The robot's electronics need a carrier across the back of the chest. Measure x from the middle and heights from the underside of the chest's floor. The carrier's front face lies on the rear edges of two side plates, 6 mm thick, with M3 threads at x = ±59, heights 25 and 114. From height 137 to 173 those edges stand 6 mm further back.

It holds:
- behind, a computer, 100 x 80 mm, M3 at x = ±43, heights 46 and 104;
- in front, on 5 mm spacers, a power board 96 mm wide, M3 at x = ±44, heights 144 and 180. A 25 mm square thermal pad at x = -2, height 165, brings its transistors' heat;
- behind, a brake resistor that gets hot, M3 at x = ±57, height -35, well away from the battery in the chest;
- the back cover, M2.5 at x = ±80, height 112, and x = ±40, height 166.

Cables pass beside the power board, outside x = ±49. The emergency stop button in the back cover reaches in as far as the carrier's front face: its rear end is 10 mm thick, at x = 0, height 138, and its cable comes to it from the side. The robot weighs 35 kg and may fall on its back. 100 a year.

All the fixings can share one plane, so a flat sheet does the job without a bend. I cut it by laser from 4 mm 7075-T6, then drill and tap it in a jig. Four millimetres give an M3 thread eight turns, so board and resistor need no nuts.

The outline follows the parts. It is 172 mm wide at the lower cover screws, which take a part of the push when the robot falls on its back. Above them it narrows to 97 mm, half a millimetre past the board on each side, to let the cables by. Two legs reach down to the resistor and keep its heat below the chest's floor, away from the battery.

Two windows save mass, at heights 35 to 112 and 122 to 152. The upper one also takes the stop button's rear end and its cable, so it has to stay open. It stops there because the thermal pad begins just above it and needs solid metal behind it to spread the heat.

The narrow top alone is too weak for a fall on the back. The upper cover screws push on it at height 166, and above height 120 the side plates no longer back it. Beside the upper window, 39 mm below those screws, only 38 x 4 mm of metal is left: 38 x 4² / 6 = 101 mm³, which at 500 MPa yields under 101 x 500 / 39 = 1.3 kN, less than four times the robot's weight. A drop of half a metre, stopped within 20 mm, makes 25 times the weight that it stops, so alone the top would bend forward with the power board on it. I therefore ask the back cover's designer for a rib across the cover's inside, at heights 159 to 171. It runs through the bosses of the two upper screws and has a foot, 6 mm wide, at each end, x = ±59. The feet end 0.5 mm behind the side plates' rear edges and take the push there. Between them the rib stays 10 mm behind those edges, clear of the cables. The cover doesn't have this rib yet, and must get it before the carrier is made.

The top yields when it is bent by 500 x 39² / (3 x 71000 x 2) = 1.8 mm, and the feet stand after 0.5 mm. With the cover's wall the rib is 25 mm deep: 12 x 25³ / 12 = 15600 mm⁴. The feet are 118 mm apart and the screws 19 mm inside them, so in PA12, with a modulus of 1700 MPa, it resists bending by 6 x 1700 x 15600 / (19² x (3 x 118 - 4 x 19)) = 1600 N per millimetre at each screw. Over so short a way it also shears: with a shear modulus of 600 MPa it resists that by 600 x 12 x 25 / (1.2 x 19) = 7900 N per millimetre. The feet, 10 mm long, are squeezed, and resist by 1700 x 6 x 12 / 10 = 12200. Together that leaves 1 / (1/1600 + 1/7900 + 1/12200) = 1200 N per millimetre. In the 1.3 mm that are left, both sides take 3.1 kN. With the top's own 1.3 kN that is 4.4 kN, or 25 times the weight of 18 kg: half the robot, whose hips and legs land by themselves.

The part in FreeCAD (millimetres):

```python
"""Back plate. Cables pass beside its narrow top. Its two legs carry the brake resistor in the belly, away from the battery.
x points to the robot's left, y to its back, and z up from under its soles: the underside of the chest's floor, from which the brief counts heights, is at z = 950."""

import math
import FreeCAD as App
import Part
from FreeCAD import Vector

CLEARANCE_HOLE = {2: 2.2, 2.5: 2.7, 3: 3.4, 4: 4.5, 5: 5.5}
SIDE_X = 56
SIDE_T = 6
FRAME_BACK = 34
BACK_T = 4
X, Y, Z = Vector(1, 0, 0), Vector(0, 1, 0), Vector(0, 0, 1)


def polar(radius, degrees):
    return Vector(radius * math.cos(math.radians(degrees)), 0, radius * math.sin(math.radians(degrees)))


def belt(*wheels):
    """The outline of a belt run anticlockwise round (a, b, radius); a negative radius is a hollow."""
    runs = []
    for (a, b, r), (c, d, s) in zip(wheels, wheels[1:] + wheels[:1]):
        out = math.degrees(math.atan2(d - b, c - a) - math.acos((r - s) / math.hypot(c - a, d - b)))
        runs.append((Vector(a, 0, b) + polar(r, out), Vector(c, 0, d) + polar(s, out), out))
    edges = []
    for (a, b, r), (_, start, before), (end, far, after) in zip(wheels, runs[-1:] + runs, runs):
        sweep = (after - before) % 360 if r > 0 else -((before - after) % 360)
        edges.append(Part.Arc(start, Vector(a, 0, b) + polar(r, before + sweep / 2), end).toShape())
        edges.append(Part.LineSegment(end, far).toShape())
    return Part.Face(Part.Wire(edges))


def oblong(a0, a1, b0, b1, r):
    return belt((a0 + r, b0 + r, r), (a1 - r, b0 + r, r), (a1 - r, b1 - r, r), (a0 + r, b1 - r, r))


def both_sides(*wheels):
    """An outline that is symmetric about a = 0, from its right half, bottom to top."""
    return belt(*wheels, *((-a, b, r) for a, b, r in reversed(wheels)))


def prism(start, end, outline):
    """An outline in (x, z), drawn out along y."""
    return outline.translated(Y * start).extrude(Y * (end - start))


def drill(shape, spots, way, d, depth):
    """Holes from each spot along way."""
    return shape.cut([Part.makeCylinder(d / 2, depth, at, way) for at in spots])


COVER_THREAD = 2.5
POWER_BOARD = (96, 44)


def pair(x, y, z):
    return [Vector(s * x, y, z) for s in (1, -1)]


MOUNTS = {
    "back": pair(80, FRAME_BACK + BACK_T, 1062) + pair(40, FRAME_BACK + BACK_T, 1116),
}
BACK_SCREWS = [Vector(SIDE_X + SIDE_T / 2, FRAME_BACK, z) for z in (975, 1064)]
COMPUTER_AT = Vector(0, FRAME_BACK + BACK_T, 1025)
POWER_AT = Vector(0, FRAME_BACK - 5, 1112)
RESISTOR_AT = Vector(0, FRAME_BACK + BACK_T, 915)
RESISTOR_HOLES = [X * x for x in (-57, 57)]
COMPUTER_SCREWS = [COMPUTER_AT + Vector(x, 0, z) for x in (-43, 43) for z in (-29, 29)]
POWER_HOLES = [(x, y) for x in (-44, 44) for y in (-18, 18)]


def flipped(spots):
    return [*spots, *(Vector(-p.x, p.y, p.z) for p in spots)]


def power_screws():
    return [Vector(x, FRAME_BACK, POWER_AT.z + z) for x, z in POWER_HOLES]


x, z, narrow = RESISTOR_HOLES[1].x, RESISTOR_AT.z, POWER_BOARD[0] / 2 + 0.5
plate = prism(FRAME_BACK, FRAME_BACK + BACK_T, both_sides((x - 12, 962, -6), (x, z, 6), (72, 974, -6), (80, 1062, 6), (narrow + 6, 1076, -6), (narrow - 4, 1131, 4)))
plate = plate.cut([prism(FRAME_BACK, FRAME_BACK + BACK_T, o) for o in (oblong(-32, 32, 985, 1062, 8), oblong(-30, 30, 1072, 1102, 8))])
plate = drill(plate, flipped(BACK_SCREWS) + [p - Y * BACK_T for p in COMPUTER_SCREWS], Y, CLEARANCE_HOLE[3], BACK_T)
plate = drill(plate, power_screws() + [RESISTOR_AT + at - Y * BACK_T for at in RESISTOR_HOLES], Y, 3, BACK_T)  # M3
plate = drill(plate, MOUNTS["back"], -Y, COVER_THREAD, BACK_T)

result = plate
Part.show(result)
```
